We need the piece that carries a slit disc on its stepper motor, 1,200 a year. Take the disc's motor-side face as datum and measure towards the motor.

- Disc: brass, 0.3 mm thick, 108 mm across, with a 7.05 mm centre hole and two 3.2 mm holes 6.5 mm either side of centre for M3 x 6 screws.
- Shaft: 5 mm, from 1 mm back. A flat 2 mm from the axis runs from 1 to 19 mm.
- Housing wall: 13.5 mm back.
- Stop: a 3 mm pin parallel to the shaft, 15.5 mm from the axis, reaching from the wall to 6 mm.

The disc must run true, stay put on the shaft and find its zero by touching the pin. It then needs 144 degrees of free turn. Loads are only the motor's own torque. It works in the dark beside a light path, so it mustn't shine.

The disc has to be centred, clamped and given something that meets the pin. I turn the hub from aluminium 6061 and black anodise it. The 5.02 mm bore and the 7 mm pilot are cut in one chucking, so the disc runs true to the shaft.

The body is 12 mm long, which leaves 1.5 mm to the wall. Its 18 mm diameter leaves 1 mm of metal outside the M3 threads at 6.5 mm and passes 5 mm inside the pin.

One tapped side hole, 8 mm behind the disc, does two jobs. An M3 x 12 cap screw in it bears on the shaft's flat, 2 mm from the axis, so its head begins at 14 mm and sweeps into the pin at 15.5. No separate stop arm is needed. Head and pin together block about 32 degrees, which leaves about 328 of turn for the 144 required.

The part in build123d (millimetres):

```python
"""Slit hub. z = 0 is its motor end and z runs towards the disc, whose motor-side face lies at z = 12."""

from build123d import *

HUB_L = 12
HUB_PILOT = 7
HUB_SCREWS = (-6.5, 6.5)
HUB_ARM = 8
X, Y, Z = Vector(1, 0, 0), Vector(0, 1, 0), Vector(0, 0, 1)
CUT = Mode.SUBTRACT


def at(point, way=Z):
    """The place at a point whose z axis runs that way; its x axis is x, or y if the way is along x."""
    return Plane(point, x_dir=Y if abs(way.X) > 0.9 else X, z_dir=way).location


def rods(points, way, d, length, mode=Mode.ADD):
    with Locations(*(at(p, way) for p in points)):
        Cylinder(d / 2, length, align=(Align.CENTER, Align.CENTER, Align.MIN), mode=mode)


def holes(points, way, d, depth):
    rods(points, way, d, depth, CUT)


def outline(points):
    """A polygon; a third number rounds that corner."""
    with BuildSketch() as s:
        with BuildLine():
            Polyline(*(p[:2] for p in points), close=True)
        make_face()
        for u, v, radius in (p for p in points if len(p) == 3):
            fillet(s.vertices().sort_by_distance((u, v, 0))[0], radius)
    return s.sketch


def turn(profile, places=((0, 0, 0),), mode=Mode.ADD):
    """A profile of (radius, z), revolved about z at each place."""
    solid = Solid.revolve((Plane.XZ.location * outline(profile)).face(), 360, Axis.Z)
    with Locations(*places):
        add(solid, mode=mode)


def ring(outer, inner, height):
    with BuildPart() as p:
        turn([(inner / 2, 0), (outer / 2, 0), (outer / 2, height), (inner / 2, height)])
    return p.part


with BuildPart() as p:
    add(ring(18, 5.02, HUB_L))
    add(ring(HUB_PILOT, 5.02, HUB_L + 1))
    holes([(x, 0, 0) for x in HUB_SCREWS], Z, 3, HUB_L)
    holes([(0, 0, HUB_L - HUB_ARM)], -Y, 3, 9)

result = p.part
```
